A flux hopper hangs beside a welding head on a single arm and comes off by hand for cleaning. This is the arm. Lengths count from the axis of the post that holds it.

- With the head untilted the post is upright. It is 25 mm across, with a level 16.25 mm hole through it. The head tilts up to 45° sideways and up to 45° along the arm, with the full hopper on it. An M8 wing screw comes down the post's axis onto the arm.
- At the other end is the hopper's mild steel plate, 4 mm thick with a 12.3 mm hole. Its near face is 119.8 from the post's axis.
- Full, the hopper weighs 12 kg. Its centre of mass lies 66 mm beyond that face, 67 mm to one side and about 80 mm below the arm.
- The hopper may not swing round when the screw is tight.
- Painted with the hopper. 400 a year.

I look at the post's face first. The weight is 118 N and acts 173 mm out from there, so the arm carries 20 N m. A 16 mm round has 402 mm3, which makes 51 MPa. The centre of mass is 202 mm from the arm's middle at that face, so however the head tilts it is at most 24 N m and 59 MPa. S355 bright bar takes that easily, welds well, and already slides in the 16.25 hole.

The hopper hangs 67 mm off line and tries to roll the arm with 8 N m, or 12 N m with the head tilted 45° sideways. So I mill a flat, 2 mm deep and 16 long, under the wing screw: to turn, the arm would have to lift the screw. The flat's ends also keep the arm from sliding out when it slopes. The flat begins 4.5 mm inside the post, so the full section carries the bending.

The hopper's end is turned down to 12 mm for 4 mm, which centres the arm in the plate while it is welded round its shoulder. The other end passes 22 mm beyond the post's axis, so it stands out at the far side and shows that the arm is home.

The model, in build123d:

```python
"""Hopper arm. z = 0 is the near face of the hopper's plate, and z runs toward the post, whose axis lies at z = 119.8; x is up."""

from build123d import *

POST_Y = -100
HOPPER_AT = (346, 25, -17)
HOPPER_T = 1.2


def half_section(points):
    with BuildSketch(Plane.XZ) as half:
        Polygon(*points, align=None)
    return half.sketch


def stepped(start, outside, inside=(), edge=0.5):
    """Half section of a turned piece from (diameter, end) steps; every outer corner has a lead-in chamfer."""
    def run(steps):
        ends = [start] + [end for _, end in steps]
        return [(d / 2, z) for k, (d, _) in enumerate(steps) for z in ends[k:k + 2]]

    corners = [Vector(p) for p in run(outside) + run(inside or [(0, outside[-1][1])])[::-1]]
    points = []
    for before, corner, after in zip(corners[-1:] + corners, corners, corners[1:] + corners[:1]):
        a, b = corner - before, after - corner
        size = min(edge, 0.4 * a.length, 0.4 * b.length)
        points += [corner - a.normalized() * size, corner + b.normalized() * size] if corner.X > 0 and a.cross(b).Z > 0 and size >= 0.2 else [corner]
    return half_section([(p.X, p.Y) for p in points])


def span(xs, ys, zs, mode=Mode.SUBTRACT):
    """A box between the given limits."""
    with Locations((sum(xs) / 2, sum(ys) / 2, sum(zs) / 2)):
        Box(xs[1] - xs[0], ys[1] - ys[0], zs[1] - zs[0], mode=mode)


HOPPER_ARM_L = HOPPER_AT[1] - HOPPER_T - 4 - POST_Y + 22

with BuildPart() as arm:
    revolve(stepped(-4, [(12, 0), (16, HOPPER_ARM_L)]), Axis.Z)
    span((6, 10), (-8, 8), (HOPPER_ARM_L - 30, HOPPER_ARM_L - 14))

result = arm.part
```
